Fixed to the tail of a lock plug, this small hook keeps a cabinet latch's handle shut: pointing up it catches behind a zinc ledge, and a quarter turn lays it sideways so that it can leave through a window. From the plug's axis, the ledge's edge is 7.5 mm up, its ramped underside 0.2 mm in front of the hook's face and flat from 8.8 mm on, and the window reaches 10.7 mm to each side and 11.5 mm down; the tail is a 6 mm square, 1.8 mm long, with its two lower corners cut by 1.2 mm, and an M4 screw with an 8 mm head clamps the hook on it. A rough hand on the handle puts 278 N on the hook, rain gets to it, and 50,000 are needed a year.

A flat hook can be blanked from strip at a stroke, so I use 2 mm C45, hardened because it slides up the ramp at every locking, and zinc flake coated against rain.

It reaches 10.3 mm, which gives 2.8 mm behind the ledge, 1.5 mm of it on the flat, and still passes the window's side with 0.4 mm to spare. Laid sideways, its 6.7 mm hub radius clears the ledge's edge by 0.8 mm.

The arm is 9 mm wide. Bending is worst across the square hole, at most 278 × 9.6 / 4.8 = 556 MPa, about half of what hardened C45 takes. The 2 mm thickness also stands 0.2 mm proud of the tail, so the screw clamps it tight.

The hole is 6.2 mm square with the same two cut corners, so it can't be fitted pointing the wrong way. Rounded outer corners spare the blanking tool.

CAD program (CadQuery, mm):

```python
"""Pawl."""

import cadquery as cq

TAIL_AF = 6
PAWL_HUB_R, PAWL_W, PAWL_R, PAWL_T = 6.7, 9, 10.3, 2


def tail(play):
    """The plug's square tail; two cut corners let the pawl on one way only."""
    return (
        cq.Workplane("XY")
        .rect(TAIL_AF + play, TAIL_AF + play)
        .extrude(PAWL_T)
        .edges("|Z")
        .edges("<Y")
        .chamfer(1.2)
        .edges("|Z")
        .fillet(0.5)
    )


pawl = (
    cq.Workplane("XY")
    .center(0, (PAWL_R + 1) / 2)
    .rect(PAWL_W, PAWL_R + 1)
    .extrude(PAWL_T)
    .intersect(cq.Workplane("XY").circle(PAWL_R).extrude(PAWL_T))
    .union(cq.Workplane("XY").circle(PAWL_HUB_R).extrude(PAWL_T))
    .edges("|Z")
    .filter(lambda e: e.Center().y > 1 and abs(e.Center().x) > 1)
    .fillet(1.5)
    .cut(tail(0.2))
)

result = pawl
```
